Each of two servo motors in a robot's wrist drives a toothed belt. This piece holds one motor on the housing and lets a fitter tension its belt. Positions are from the motor's nominal axis, x along the belt.

- Motor: 130 mm square flange, 12 thick; pilot 110 across, 4 high; four 9 mm holes on a 145 circle, at 45°.
- Housing: flat seat beyond x = ±80, in a pocket 230 × 144. M8 threads at (±92, ±45), for cap screws on washers 16 across and 1.6 thick, since a bare 13 mm head would sink into the edges of a slot. The motor hangs inward through the window between.
- The pulley's hub begins 13 mm outside the seat.
- Tensioning needs ±4 mm along x.
- The motor weighs 9 kg, and the belt pulls with up to 920 N at peak torque.
- Motor and pulley must come out together.
- 600 a year.

A flat plate with slots does the whole job. S235 is laser-cut; the mill then finishes the 110 mm bore, which centres the motor, and taps its four M8 holes. Blackening keeps rust off without building up on the fit.

The plate is 220 × 140 mm. It bears on 30 mm at each end and can slide 4 mm each way in the pocket with 1 to spare. Four slots, 17 × 9 mm, give that travel to M8 screws. At 15 kN each, they hold 4 × 15 × 0.15 = 9 kN by friction, ten times the belt's pull, so no jacking screw has to stay in place.

At 10 mm thick it leaves 3 mm to the pulley's hub, and gives the motor's screws enough thread to be put in from the flange's side. With the four slot screws out, plate, motor and pulley leave as one unit.

The part in OpenSCAD (millimetres):

```openscad
// Motor plate.

$fn = 96;

CLEARANCE = 9;  // for M8

// the motor's flange
pilot = 110;
bolt_r = 72.5;
bolt = 8;

MOTOR_PLATE = [220, 140, 10];
PLATE_BOLTS = [92, 45];
PLATE_SLIDE = 4;
corner_r = 10;
eps = 1;


// A rectangle with rounded corners, centred on the origin.
module slab(length, width, r) {
    offset(r) square([length - 2 * r, width - 2 * r], center = true);
}


// A slot along x; the slide is the travel to each side.
module slot(d, slide) {
    hull()
        for (x = [-slide, slide])
            translate([x, 0]) circle(d = d);
}


difference() {
    linear_extrude(MOTOR_PLATE[2])
        difference() {
            slab(MOTOR_PLATE[0], MOTOR_PLATE[1], corner_r);
            for (a = [-1, 1], b = [-1, 1])
                translate([a * PLATE_BOLTS[0], b * PLATE_BOLTS[1]])
                    slot(CLEARANCE, PLATE_SLIDE);
            circle(d = pilot, $fn = 240);
        }

    // through threads for the motor's bolts
    for (k = [0:3])
        rotate([0, 0, 45 + 90 * k])
            translate([bolt_r, 0, -eps])
                cylinder(d = bolt, h = MOTOR_PLATE[2] + 2 * eps);
}
```
